This plate closes the outside of one upright of a welding positioner and stiffens it. Measured from the tilt pivot, x to the rear and z up, a welded frame of 30 mm deep tubes lies behind it: a front post from x = 160, a rear post ending at x = 440, a rail whose top is at z = 45, and a brace that leans 28 degrees from the vertical up to a pivot block of 45 mm radius. The leg's top is at z = -900. The pivot carries 10 kN downward. After welding, a 60 mm bush seat in the block is bored from outside, through the plate. A lifting lug is welded on at x = 95, z = -70. The machine is painted and gets knocked in transport; 150 a year.

I make the plate the web of the upright and let the tubes stiffen its edges. The pivot stands 300 mm ahead of the upright's middle, so 10 kN bends it with 3 kN m. A 10 mm plate, 280 wide, carries that alone at 3,000,000 / (10 × 280² / 6) = 23 N/mm². The thickness also gives the lifting lug solid metal to be welded to, and resists dents.

The outline follows the tubes: straight up from the leg, forward along the brace at 28 degrees, round the pivot at 45 mm radius and back along the rail. It is one laser cut in S235 with no bends.

The pivot hole is 64 mm, 2 mm a side larger than the bush's seat, so the boring tool reaches the block without touching the plate.

The part in build123d (millimetres):

```python
"""Side plate, drawn flat with the tilt pivot at the origin: x runs to the rear, y is the brief's z (up), and the thickness lies along z."""

import math
from build123d import *

AXIS_Z = 1015
FRONT_X = 160
REAR_X = 440
FOOT_T = 15
LEG = dict(w=50, h=100, wall=6, r=8)
SIDE_T = 10
CHEEK_R = 45
CHEEK_LEAN = 28
LEG_TOP = FOOT_T + LEG["h"]
LEAN = math.radians(CHEEK_LEAN)
KNEE_DROP = (CHEEK_R + FRONT_X * math.cos(LEAN)) / math.sin(LEAN)
BUSH_D = 60
BORING_ROOM = 2  # a side, in the side plates: the bushes' seats are bored through them from outside


def polar(r, angle):
    return r * math.cos(math.radians(angle)), r * math.sin(math.radians(angle))


def cheek(points):
    """An outline that runs from the slanted edge through the points to the top edge, and closes round the pivot."""
    with BuildSketch(mode=Mode.PRIVATE) as sketch:
        with BuildLine():
            Polyline(polar(CHEEK_R, 180 + CHEEK_LEAN), *points, (0, CHEEK_R))
            CenterArc((0, 0), CHEEK_R, 90, 90 + CHEEK_LEAN)
        make_face()
    return sketch.sketch


sole = LEG_TOP - AXIS_Z
with BuildPart() as plate:
    extrude(cheek([(FRONT_X, -KNEE_DROP), (FRONT_X, sole), (REAR_X, sole), (REAR_X, CHEEK_R)]), SIDE_T)
    Hole(BUSH_D / 2 + BORING_ROOM)

result = plate.part
```
